A thin steel ring guides the oil in the bath of a generator's thrust bearing. It has to be held level, with its underside 60 mm above the bath's floor, and we need the supports for it.

There are six places, 60° apart, at radius 284 mm from the shaft's axis. At each one the floor has an M8 thread, and the ring, which is 2 mm thick, has a 9 mm hole above it. An M8 screw comes down through both.

Keep within a circle of 22 mm round each screw, since a locking plate swings close by. Oil must pass freely between the supports on its way back to the bearing.

The supports carry the ring's weight, about 1 kg in all, and the clamping of the screws. They stay in oil at up to 55 °C. Yearly quantity: 300.

The support has one size that matters, its length of 60. A piece of tube sawn square at both ends gives that, and the M8 screw through it does the rest. It needs no thread or weld of its own.

The tube is 16 outside with a 3 wall. Its bore of 10 passes the M8 screw with 1 mm all round, so the screw goes down easily. The end bears on the sheet just outside the ring's 9 mm hole, which keeps the thin sheet from being pulled down into the bore. At 16 it also stays at least 2 inside the 22 circle, even when pushed against the screw, and takes little room from the returning oil.

The ring's weight is negligible beside the clamping. An M8 screw of class 8.8, fully tightened, presses with about 17 kN on the tube's section of 123 mm². That is about 140 MPa, and S235 yields at 235, so it is enough. The cut ends are tumbled, so that no burr tilts the spacer or gets into the bearing's oil, and the piece is blackened.

The part in OpenSCAD (millimetres):

```openscad
// Baffle spacer.

$fn = 96;

FLOOR_Z = 45;
FLOOR_T = 40;
FLOOR_TOP = FLOOR_Z + FLOOR_T;
BAFFLE_Z = 145;
SPACER_TUBE_D = 16;
SPACER_TUBE_T = 3;

outer = SPACER_TUBE_D / 2;
inner = SPACER_TUBE_D / 2 - SPACER_TUBE_T;
high = BAFFLE_Z - FLOOR_TOP;

module annulus(outer, inner) {
    difference() {
        circle(outer);
        circle(inner);
    }
}

linear_extrude(high)
    annulus(outer, inner);
```
